- Gives the power plug of a servo motor a sound face to seal on, over a moulded plastic socket whose own top has ejector marks.
- Datum: centre of the socket's top.
- Socket: top 30.5 x 19.5 mm with 1.5 mm corners; the part is bonded to it and may not stand out over its edge. A screw's pocket, 5 mm across, opens in it at x = -11.8, y = 0.6.
- Plug: its nose enters a well of 20 x 13 mm with corners cut by 1.7 mm. Its seal and metal shell press on the area round the well.
- Four M2 plug screws on 26 x 15.4 mm pass through into the housing below and clamp the stack.
- Height available over the plastic: 0.5 mm.
- Coolant splash; plugged and unplugged at each motor swap.
- 60,000 a year are needed.

The plug's seal wants a flat, smooth face that coolant doesn't corrode and a metal shell doesn't dent. Stainless 304 gives that without plating, which would wear at each swap.

I make it from 0.3 mm strip. It needs little stiffness of its own, because the plastic backs it except over the screw's pocket, and the four plug screws clamp it down. A progressive die cuts the holes, then the window, then the outline, and tumbling takes off the burrs that would cut the seal.

The outline follows the socket's top and the window its well, cut corners included, so neither edge stands in the plug's way. The screw holes are 2.2 mm. They leave 0.95 mm of metal to the long edges, about three times the thickness, so the die can pierce them without tearing the edge.

The part in FreeCAD (millimetres):

```python
"""Socket rim. The metal face on which the plug's seal and shell bear."""

import math
import FreeCAD as App
import Part
from FreeCAD import Vector

PAD_W = 30.6
PAD_L = 19.6
PAD_R = 1.5
PAD_TOP = 31
PLUG_HOLES_W = 26
PLUG_HOLES_L = 15.4
POWER_TOP, RIM_T, PLUG_HOLE_D = 34.4, 0.3, 2.2
WELL_W = 20
WELL_L = 13
WELL_CORNER = 1.7
WELL_R = 0.8
SOCKET_DRAFT = 1


def tan(degrees):
    return math.tan(math.radians(degrees))


def grid(w, l, x=0, y=0):
    return [(x + i * w / 2, y + j * l / 2) for i, j in ((-1, -1), (1, -1), (1, 1), (-1, 1))]


def round_corners(solid, radius):
    upright = [e for e in solid.Edges if e.BoundBox.ZLength > RIM_T / 2]
    return solid.makeFillet(radius, upright)


def well():
    x, y, c = WELL_W / 2, WELL_L / 2, WELL_CORNER
    points = [
        (-x + c, -y), (x - c, -y), (x, -y + c), (x, y - c),
        (x - c, y), (-x + c, y), (-x, y - c), (-x, -y + c),
    ]
    points.append(points[0])
    outline = Part.makePolygon([Vector(px, py, 0) for px, py in points])
    return round_corners(Part.Face(outline).extrude(Vector(0, 0, RIM_T)), WELL_R)


less = 2 * (POWER_TOP - RIM_T - PAD_TOP) * tan(SOCKET_DRAFT)
w, l = PAD_W - less, PAD_L - less
rim = round_corners(Part.makeBox(w, l, RIM_T, Vector(-w / 2, -l / 2, 0)), PAD_R)
rim = rim.cut(well())
for x, y in grid(PLUG_HOLES_W, PLUG_HOLES_L):
    rim = rim.cut(Part.makeCylinder(PLUG_HOLE_D / 2, RIM_T, Vector(x, y, 0)))

result = rim
Part.show(result)
```
